A loose push-button cap rides in a round collar under the cover of a small robot. When the cover is lifted off, the cap would drop out. Design what stops it; it stays in the cover for good.

Measure from the collar's lower end, up positive. The collar has a 14.2 mm bore with a 0.3 mm chamfer at the mouth, and is 16.6 mm across outside. It is printed in PLA. The cap's flange is 13.6 mm across, and its flat underside works at heights from 1.6 to 4.0 mm, where nothing may touch it from below except the switch's plunger, 3 x 2.4 mm, which comes up through the middle. The switch's body ends 1.5 mm below the collar.

The only load is the cap's weight and a curious finger. We build 100 robots a year.

Between the switch's body and the cap's lowest working height there are 3.1 mm, and the collar's end lies within them. A stepped ring fits there: a 0.8 mm flange against the collar's end, and a spigot that enters the bore by 1.0 mm. That leaves 0.7 mm to the switch and 0.6 mm under the cap at the bottom of its stroke.

The spigot is 14.0 mm across, so it pushes in with 0.1 mm of play a side and is glued. A small chamfer leads it in. The flange is as wide as the collar, 16.6 mm, and gives the glue a second face.

The hole is 11.6 mm. The cap's flange rests on a rim of 0.9 mm, which ends at the spigot's chamfer, and of 0.7 mm if it has slid to one side, while the plunger passes freely.

It is filament-printed flat and solid, spigot upward, in PLA like the collar, so one glue suits both.

The part in CadQuery (millimetres):

```python
"""Button keeper. A ring in the cover's collar, so that the button cap comes away with the cover"""

import cadquery as cq

PLAY = 0.1  # a side, where a printed piece is pushed into another
FLANGE_D = 13.6
COLLAR_BORE, COLLAR_WALL = FLANGE_D + 0.6, 1.2  # under the roof
KEEPER_HOLE, KEEPER_T, KEEPER_SPIGOT = 11.6, 0.8, 1

hole, spigot, edge = KEEPER_HOLE / 2, COLLAR_BORE / 2 - PLAY, COLLAR_BORE / 2 + COLLAR_WALL
keeper = (
    cq.Workplane("XZ")
    .polyline([
        (hole, -KEEPER_T),
        (edge, -KEEPER_T),
        (edge, 0),
        (spigot, 0),
        (spigot, KEEPER_SPIGOT - 0.3),
        (spigot - 0.3, KEEPER_SPIGOT),
        (hole, KEEPER_SPIGOT),
    ])
    .close()
    .revolve(360, (0, 0, 0), (0, 1, 0))
)

result = keeper
```
